- 5,000 a year, for the tail of a motor shaft at 24,000 rpm.
- It clamps the inner rings of two bearings against a shoulder. A spring pushes the bearings away from it, so no cutting thrust reaches it.
- Datum: the rear face of the last inner ring, Ø20.4 outside.
- Shaft thread: M15 × 1, left-hand, from 2.5 to 8.
- A fan hub sits on the shaft from 8 onward.
- Around it, fixed: washer and wave spring, Ø25 inside, up to 3.5; then a wall with a Ø24.6 hole up to 6.
- Dust must not reach the bearings through that hole.

The room between bearing and fan hub is 8 mm, so the nut is 7.5 mm long and uses nearly all of the thread. Ø24 passes the spring with 0.5 mm to spare and fills the wall's hole to a gap of 0.3 mm. The nut thus serves as the dust seal too, without rubbing.

A Ø20 nose, 0.5 mm high, bears on the inner ring alone; its face is ground square so that it does not bend the shaft.

Hexagon flats would open the gap in the hole. The nut is round instead, with four Ø2.5 holes, 3 mm deep, in its outer face for a pin spanner. They lie on a Ø19.5 circle, 1 mm from both thread and rim. It is turned from C45 and blackened.

The model, in build123d:

```python
"""Rear locknut."""

from build123d import *

PIN_DEPTH = 3
LOCKNUT_PINS = (2.5, 19.5)
LOCKNUT_D = 24
LOCKNUT_L = 7.5
REAR_M = 15


def section(points):
    """The half section of a round piece, from (radius, height) points."""
    with BuildSketch(Plane.XZ) as sketch:
        with BuildLine():
            Polyline(points, close=True)
        make_face()
    return sketch.sketch


LOCKNUT = [(10, 0), (10, 0.5), (LOCKNUT_D / 2, 0.5), (LOCKNUT_D / 2, LOCKNUT_L - 0.3), (LOCKNUT_D / 2 - 0.3, LOCKNUT_L)]


def ring_nut(outline, thread, pin, circle):
    """A round nut whose nose, at z = 0, bears on the inner ring only."""
    length = outline[-1][1]
    with BuildPart() as nut:
        revolve(section([(thread / 2, 0), *outline, (thread / 2, length)]), Axis.Z)
        with Locations((0, 0, length)), PolarLocations(circle / 2, 4):
            Hole(pin / 2, PIN_DEPTH)
    return nut.part


result = ring_nut(LOCKNUT, REAR_M, *LOCKNUT_PINS)
```
